The shutter closes both pin holes of a mains socket until a plug's two pins push it aside together. Datum: y = 0 on the line through the holes, x = 0 midway between them, heights from the plate on which it slides. It opens toward -y.

The holes are 5.5 mm wide at x = ±9.5, in a floor 9.5 mm up. Pins are 4 or 4.8 mm; some have a thinner sleeved part with a step. The plate has a guide channel 3.2 mm wide and 1 high, and a stop at y = -12.5. Walls at y = 2.8 close the front, except for 4.5 mm in the middle; behind that gap there is room up to y = 6.2. Steps 0.55 mm high stand at x = ±11.3 to ±14.3, from y = -3.9 back. A shutter pressed on one side only must catch on them.

The return spring is 3.5 mm across, its axis 4.3 up, 12.5 long when shut, from a seat at y = -13.3. It presses with 0.7 to 1.8 N. A rib 1.1 mm wide hangs from the floor above it, down to 6.35 and from y = -6.9 to -12.3, and keeps it from jumping out; the shutter has to pass round this rib as it opens. Flame class V-0; 200,000 a year.

Pins have to slide on this part with little friction, so it is V-0 nylon, injection moulded.

Two 48 degree ramps span the holes from y = 2.8 to -2.75 and rise from 2.1 to 8.3 mm. Wherever a pin sits in its hole, it meets a slope. The keel's heel is at y = -6.7, which gives 5.8 mm of travel to the stop. The nose then stands at y = -3.0, clear of the hole's edge at -2.75.

The shutter rests only on a keel 3 mm wide, with its 26 mm wing 1.25 mm above the plate. Two pins keep it level and the wing clears the steps by 0.7 mm. One pin tips it, and at about 3.5 degrees the wing's end has dropped to the step and catches. The keel is 12.2 mm long, to guide it straight.

A central hub has an open trough for the spring, which bears on a 1.7 mm wall. A small bevel under the nose lets the shutter ride over a sleeved pin's step on the way out.

The part in FreeCAD (millimetres):

```python
"""Shutter. Two pins drive it toward -y on its keel, at z = 0. One pin alone tips it against a step of the plate."""

import FreeCAD as App
import Part
from FreeCAD import Vector
from math import radians, tan

WALL = 1.7
DRAFT = 0.5
BLEND = 0.5
PINS_APART = 19
PIN_HOLE = 5.5
SHUTTER_W = 26
SHUTTER_NOSE = 2.8
SHUTTER_HEEL = -3.6
KEEL_W, KEEL_H, KEEL_NOSE, KEEL_HEEL, WING_T, HUB_W, HUB_H = 3, 1.25, 5.5, -6.7, 2, 6.6, 8.9
RAMP, RAMP_W, RAMP_FOOT, NOSE_BEVEL = 48, 3.2, 0.85, (0.3, 0.5)  # the bevel rides over the step of a sleeved pin
SPRING_D = 3.5
SPRING_Y = -0.8
SPRING_Z = 4.3

wing, foot, bed = KEEL_H + WING_T, KEEL_H + RAMP_FOOT, SPRING_Z - SPRING_D / 2 - 0.05
run = SHUTTER_NOSE + PIN_HOLE / 2
crest = foot + run * tan(radians(RAMP))


def drafted_box(width, heel, nose, z, height, draft=DRAFT):
    """Box centred on x = 0, its size given at z. It narrows upward, or widens if draft is negative."""
    d = height * tan(radians(draft))
    x = width / 2
    # a wedge tapers along y, so it is made lying down and then stood up
    wedge = Part.makeWedge(-x, z, -nose, -nose + d, -x + d, x, z + height, -heel, -heel - d, x - d)
    wedge.rotate(Vector(0, 0, 0), Vector(1, 0, 0), 90)
    return wedge


def profile_across(points):
    """Prism over the shutter's whole width, from (y, z) points."""
    corners = [Vector(-SHUTTER_W / 2, y, z) for y, z in points]
    face = Part.Face(Part.makePolygon(corners + corners[:1]))
    return face.extrude(Vector(SHUTTER_W, 0, 0))


shutter = Part.makeBox(
    SHUTTER_W, SHUTTER_NOSE - SHUTTER_HEEL, WING_T, Vector(-SHUTTER_W / 2, SHUTTER_HEEL, KEEL_H)
)
upright = [e for e in shutter.Edges if e.BoundBox.ZLength > WING_T / 2]
shutter = shutter.makeFillet(BLEND, upright)

ramp = drafted_box(RAMP_W, SHUTTER_HEEL, SHUTTER_NOSE, wing, crest - wing)
ramps = [ramp.translated(Vector(x, 0, 0)) for x in (-PINS_APART / 2, PINS_APART / 2)]
shutter = shutter.multiFuse(ramps)

# the ramp for the plug's pins, and the bevel under its nose
slope = profile_across([(SHUTTER_NOSE, foot), (SHUTTER_NOSE, crest), (SHUTTER_NOSE - run, crest)])
bevel = profile_across([
    (SHUTTER_NOSE - NOSE_BEVEL[0], KEEL_H),
    (SHUTTER_NOSE, KEEL_H),
    (SHUTTER_NOSE, KEEL_H + NOSE_BEVEL[1]),
])
shutter = shutter.cut(slope).cut(bevel)

hub = drafted_box(HUB_W, KEEL_HEEL, SHUTTER_NOSE, KEEL_H, HUB_H - KEEL_H)
keel = Part.makeBox(KEEL_W, KEEL_NOSE - KEEL_HEEL, bed, Vector(-KEEL_W / 2, KEEL_HEEL, 0))
shutter = shutter.fuse(hub).fuse(keel)

# the spring's trough, and the wall that it bears on
trough_w = SPRING_D + 0.4  # at its floor
trough = drafted_box(trough_w, -SHUTTER_W / 2, SHUTTER_W / 2, bed, HUB_H, -DRAFT)
wall = drafted_box(HUB_W, SPRING_Y, SPRING_Y + WALL, bed, HUB_H)
shutter = shutter.cut(trough.cut(wall))

result = shutter.removeSplitter()
Part.show(result)
```
